This piece carries a hand-cranked grater's barrel above a suction pad and houses the pad's lock. From the foot's centre on the worktop, x forward and z up, the pad's groove is 119.6 mm across from z 3 to 4.6, with a 3.6 mm nib at x −60. The level barrel, about 83 mm across, has its axis at z 150 and lies from x −26 to 52.5; its plug, 21.4 wide, spans x −16 to 13 down to z 83, with a 12 mm hook catching at z 93, freed by a finger from behind. A lever seats at x −39 on an axis at z 57 and turns 100° between stops; its sleeve is 14.7 mm across and its 5 mm shaft ends at x 13.5. That shaft lifts a 20.5 × 1.5 mm link at x −4 with 200 N, against a 25 mm spring at z 42. Tipping reaches 8.5 N m; 200,000 a year.

The barrel's middle lies 13 mm ahead of the foot's, so a hollow neck leans forward and flares into a round foot. I mould it in ABS with 2.5 mm walls. A deep core draws along a 10° lean, and nothing inside may undercut it.

The brim is 119 mm across and 1.5 mm thick, to sit in the pad's groove, with a notch for the nib. A flat 0.7 mm deep on its edge keeps the gate's stub off the rubber.

Inside, one U-shaped rib seats the spring, carries the shaft's front end and rises to the deck under the plug. Smaller ribs funnel the link in and guide it. The bearings, 15 and 5.2 mm, have level floors to carry the shaft and roofs that rise toward the back as a lead-in. One side core forms them with the lever's seat, the notch that stops it at both ends of its 100°, and the finger recess behind the hook.

The model, in FreeCAD:

```python
"""Pedestal."""

import FreeCAD as App
import Part
from FreeCAD import Vector
from math import cos, hypot, pi, radians, sin, sqrt, tan

WALL, DRAFT = 2.5, 0.6
TAPER = tan(radians(DRAFT))
PLAY = 0.25  # a side, in running fits
GATE_SINK = 0.7  # keeps a gate's stub, up to 0.5 high, off the next piece
AXIS_Z = 150
BEAD_X = 52.5
BACK_X = -26
BARREL_R = 41.5
BARREL_BACK_R = 41
TENON_Z, TENON_BACK_X, TENON_FRONT_X, TENON_W = 83, -16, 13, 21.4
TENON_WALL, TENON_PLAY = 2.2, 0.1
HOOK_W = 12
HOOK_Z = 93
PAD_R = 62.5
PAD_T = 3
NIB_R, NIB_X = 1.8, -60  # keys the pad to the brim
BACK_LINE = [(-60.5, -5), (-46, 42), (-33, 79), (-20.5, 120)]
FRONT_LINE = [(58, -5), (58, 3), (56, 11), (49.5, 18.5), (39, 24), (27.5, 28), (19.5, 35.5),
              (17.5, 47), (19, 61), (21.5, 78), (24.5, 98), (28, 120)]
SIDE_LINE = [(-1, 58, -5), (0, 58, 3), (-1.5, 55.5, 14), (-10, 47, 28), (-17.5, 38.5, 43), (-17, 32, 62), (-9, 26, 88), (2, 20.5, 120)]
SECTIONS, NECK_TOP = 26, 122
BRIM_R, BRIM_T = 59.5, 1.5  # the pad's lip hooks over it
LEAN = 10  # of the core and of all inside the neck
LEAN_DRAFT = LEAN + 2  # upright faces need it to draw along the lean
RIB_Z, RIB_BACK_X, RIB_FRONT_X, RIB_GAP, RIB_T, BEARING_T = 42, -37, 4.8, 21.7, 1.8, 2.8
GUIDE_H, GUIDE_T = 2.2, 1.5  # ribs that lead the link in and guide it
DECK_Z = TENON_Z - 0.5  # the floor of the head's socket
SHAFT_Z, LEVER_X, LEVER_L = 57, -39, 33
LEVER_R = 11
LEVER_W = 9
WING_H = 7
SWING = 100  # ten degrees past dead centre
KEY_W, KEY_L = 5.6, 2.5  # stops the lever both ways
WIRE_D = 5
THROW = 4.2
SLEEVE_HOLE_D, SHAFT_HOLE_D, NOSE_X = 15, 5.2, 11
STRIP_T = 1.5
LINK_X = -4
LINK_EYE = 5
SLOT_H = WIRE_D + 0.4
SLOT_Z = SHAFT_Z - (SLOT_H - WIRE_D) / 2  # its upper edge hangs on the shaft
LINK_TOP = SLOT_Z + SLOT_H / 2 + LINK_EYE


def loft(wires, ruled=True):
    return Part.makeLoft(wires, True, ruled, False, 8)


def cone(x0, r0, x1, r1=None):
    """A cone or cylinder along X."""
    base, axis = Vector(x0, 0, 0), Vector(1, 0, 0)
    if r1 is None:
        return Part.makeCylinder(r0, x1 - x0, base, axis)
    return Part.makeCone(r0, r1, x1 - x0, base, axis)


def line_and_arc(points, middle):
    """A closed wire: lines through the points, then an arc through middle back to the first."""
    arc = Part.Arc(points[-1], middle, points[0]).toShape()
    return Part.Wire(Part.makePolygon(points).Edges + [arc])


def neck_prism(z, back_x, front_x, width, flare, leans=(LEAN, LEAN), top=NECK_TOP):
    """A round-nosed prism from z up, whose back and nose lean forward. Its draft widens it upward (flare 1) or narrows it (-1)."""
    wires = []
    for rise in (0, top - z):
        grow = flare * rise * TAPER
        back, front = (x + rise * tan(radians(lean)) for x, lean in zip((back_x - grow, front_x + grow), leans))
        y = width / 2 + grow
        corners = [(front - y, y), (back, y), (back, -y), (front - y, -y)]
        wires.append(line_and_arc([Vector(cx, cy, z + rise) for cx, cy in corners], Vector(front, 0, z + rise)))
    return loft(wires)


def spline(points):
    curve = Part.BSplineCurve()
    curve.interpolate(points)
    return curve


def point_and_tangent(curve, u):
    """The point and the unit tangent at the fraction u of the curve's length."""
    parameter = curve.parameterAtDistance(u * curve.length(), curve.FirstParameter)
    point, tangent = curve.getD1(parameter)
    tangent.normalize()
    return point, tangent


def pedestal_body(inset):
    """The pedestal's flowing body, inset from its skin: a loft through egg-shaped sections."""
    back_line, front_line = (spline([Vector(x, 0, z) for x, z in line]) for line in (BACK_LINE, FRONT_LINE))
    side_line = spline([Vector(*point) for point in SIDE_LINE])
    turns = [k * pi / 8 for k in range(8, 24)]
    across = Vector(0, 1, 0)
    sections = []
    for u in (k / (SECTIONS - 1) for k in range(SECTIONS)):
        back, back_rise = point_and_tangent(back_line, u)
        front, front_rise = point_and_tangent(front_line, u)
        side, rise = point_and_tangent(side_line, u)
        back = back + across.cross(back_rise) * inset
        front = front - across.cross(front_rise) * inset
        middle, half, width = (back + front) * 0.5, (front - back) * 0.5, side.y - inset * hypot(1, rise.y / rise.z)
        egg = (side.x - middle.x) / half.x
        points = [middle + half * (cos(t) + egg * sin(t) ** 2) + Vector(0, width * sin(t), 0) for t in turns]
        section = Part.BSplineCurve()
        section.interpolate(Points=points, PeriodicFlag=True, Parameters=[float(k) for k in range(len(turns) + 1)])
        sections.append(Part.Wire([section.toShape()]))
    return loft(sections, ruled=False)


def saddle(inset):
    """The barrel, where the pedestal meets it."""
    return cone(BACK_X, BARREL_BACK_R + inset, BEAD_X, BARREL_R + inset).translated(Vector(0, 0, AXIS_Z))


def bearing(d, back_x, front_x):
    """A bearing's moulded hole, drawn square to the lean. Its floor is level, and carries the shaft; its roof rises toward the back as a lead-in."""
    wires = []
    r = d / 2
    for x in (front_x, back_x, LEVER_X - 1):
        low, high = (SHAFT_Z + max(start - x, 0) * tan(radians(LEAN)) for start in (back_x, front_x + 0.3))
        a, b, c, e = Vector(x, -r, low), Vector(x, -r, high), Vector(x, r, high), Vector(x, r, low)
        wires.append(Part.Wire([
            Part.LineSegment(a, b).toShape(),
            Part.Arc(b, Vector(x, 0, high + r), c).toShape(),
            Part.LineSegment(c, e).toShape(),
            Part.Arc(e, Vector(x, 0, low - r), a).toShape(),
        ]))
    return loft(wires)


def link_guides():
    """Two pairs of ribs. The front ones stand upright, and the rear ones lean and so lead the link in"""
    back_x, front_x, roof_z = LINK_X - STRIP_T / 2 - 0.1, LINK_X + STRIP_T / 2 + 0.2, LINK_TOP + THROW + 0.5
    mouth_x, nose_x, rise = back_x - (roof_z - RIB_Z) * tan(radians(LEAN + DRAFT)), RIB_FRONT_X - 4, DECK_Z - RIB_Z
    outline = [
        (mouth_x - GUIDE_T, RIB_Z), (mouth_x, RIB_Z), (back_x, roof_z), (front_x, roof_z), (front_x, RIB_Z), (nose_x, RIB_Z),
        (nose_x + rise * tan(radians(LEAN)), DECK_Z), (mouth_x - GUIDE_T + rise * tan(radians(LEAN - 1)), DECK_Z)]
    reach = RIB_GAP / 2 + 0.2
    profile = Part.makePolygon([Vector(x, -reach, z) for x, z in outline + outline[:1]])
    guides = Part.Face(profile).extrude(Vector(0, 2 * reach, 0))
    return guides.cut(neck_prism(RIB_Z, RIB_BACK_X, RIB_GAP, RIB_GAP - 2 * GUIDE_H, -1))


def recess(x, z, width, height, radius, depth, draft):
    """A round-cornered opening that runs back from x and widens by its draft; z is its lower edge."""
    y, low, high = width / 2 - radius, z + radius, z + height - radius
    wires = []
    for run in (0, depth):
        corners = [(-y, low), (y, low), (y, high), (-y, high), (-y, low)]
        core = Part.makePolygon([Vector(x - run, cy, cz) for cy, cz in corners])
        wires.append(core.makeOffset2D(radius + run * tan(radians(draft))).Wires[0])
    return loft(wires)


seat = Vector(LEVER_X, 0, SHAFT_Z)
latch_x = TENON_BACK_X - TENON_WALL
lean_taper = tan(radians(LEAN_DRAFT))
origin = Vector(0, 0, 0)

# A U-shaped rib seats the spring, carries the shaft's front end, and forms the head's socket above a deck
inner = neck_prism(RIB_Z, BACK_LINE[0][0], RIB_FRONT_X + BEARING_T, RIB_GAP + 2 * RIB_T, 1)
inner = inner.cut(neck_prism(RIB_Z, RIB_BACK_X, RIB_FRONT_X, RIB_GAP, -1, top=DECK_Z - WALL))
inner = inner.fuse(link_guides())
# The wall behind the lever's seat, round below the hub and carried on under the locked arm
inner = inner.cut(
    neck_prism(RIB_Z, BACK_LINE[0][0], LINK_X - RIB_GAP / 2, RIB_GAP - 0.2, -1, top=SHAFT_Z)
    .cut(cone(-PAD_R, LEVER_R + 3, 0).translated(Vector(0, 0, SHAFT_Z)))
)
inner = inner.fuse(
    Part.makeBox(LEVER_R, LEVER_R + WALL, LEVER_L, Vector(-LEVER_R, 0, 0))
    .rotated(origin, Vector(0, 1, 0), LEAN_DRAFT)
    .translated(Vector(LEVER_X + WALL, LEVER_R, SHAFT_Z - LEVER_R))
)
inner = inner.fuse(saddle(WALL))

pedestal = pedestal_body(0).cut(
    Part.makeBox(4 * PAD_R, 4 * PAD_R, PAD_R, Vector(-2 * PAD_R, -2 * PAD_R, PAD_T - PAD_R))
)
# A flat under the pad's lip takes the gate
brim_rise = Vector(sin(radians(LEAN)), 0, cos(radians(LEAN))) * BRIM_T
brim, nib, flat = (
    face.extrude(brim_rise)
    for face in (
        Part.Face(Part.Wire([Part.makeCircle(BRIM_R, Vector(0, 0, PAD_T))])),
        Part.Face(Part.Wire([Part.makeCircle(NIB_R + 0.2, Vector(NIB_X, 0, PAD_T))])),
        Part.makePlane(BRIM_R, GATE_SINK + 1, Vector(-BRIM_R / 2, BRIM_R - GATE_SINK, PAD_T)),
    )
)
pedestal = pedestal.fuse(brim.cut(nib).cut(flat))
pedestal = pedestal.fuse(cone(0, LEVER_R + 2, 3 * WALL, LEVER_R + 2 + 3 * WALL * lean_taper).translated(seat))
pedestal = pedestal.cut(saddle(0))
pedestal = pedestal.cut(pedestal_body(WALL).cut(inner))

# The head's socket, and behind it a finger recess with the window for the hook
pedestal = pedestal.cut(neck_prism(
    DECK_Z, TENON_BACK_X - TENON_PLAY, TENON_FRONT_X + TENON_PLAY - 0.5 * tan(radians(LEAN)), TENON_W + 2 * TENON_PLAY, 1, (0, LEAN)))
pedestal = pedestal.cut(recess(latch_x, DECK_Z, TENON_W, NECK_TOP - DECK_Z, 2, TENON_W, 1))
pedestal = pedestal.cut(recess(TENON_BACK_X, TENON_Z, HOOK_W + 1, HOOK_Z + 0.1 - TENON_Z, 0.5, TENON_WALL, LEAN_DRAFT))

# The lever's flat seat, and the notch whose ends stop its key
outlines = []
for run in (0, WING_H):
    grow = run * lean_taper
    r, y, end = LEVER_R + 0.4 + grow, (LEVER_W + 1.2) / 2 + grow, LEVER_L + grow
    neck = sqrt(r**2 - y**2)
    corners = [Vector(-run, y, neck), Vector(-run, y, end), Vector(-run, -y, end), Vector(-run, -y, neck)]
    outlines.append(line_and_arc(corners, Vector(-run, 0, -r)))
pedestal = pedestal.cut(loft(outlines).rotated(origin, Vector(1, 0, 0), -SWING).translated(seat))

key = Part.makeBox(2 * KEY_L, KEY_W, 2 * LEVER_R, Vector(0, -KEY_W / 2, 0))
rim = [Vector(0, 2 * LEVER_R * sin(radians(turn)), 2 * LEVER_R * cos(radians(turn))) for turn in (SWING, SWING / 2, 0)]
sector = Part.Face(Part.makePolygon([origin] + rim + [origin])).extrude(Vector(2 * KEY_L, 0, 0))
notch = (
    cone(0, LEVER_R + PLAY + (KEY_L + PLAY) * lean_taper, KEY_L + PLAY, LEVER_R + PLAY)
    .common(key.fuse(key.rotated(origin, Vector(1, 0, 0), -SWING)).fuse(sector).removeSplitter())
)
pedestal = pedestal.cut(notch.translated(seat))

pedestal = pedestal.cut(bearing(SLEEVE_HOLE_D, LEVER_X, LEVER_X + 3 * WALL))
pedestal = pedestal.cut(bearing(SHAFT_HOLE_D, RIB_FRONT_X + 1, NOSE_X))

result = pedestal.removeSplitter()
Part.show(result)
```
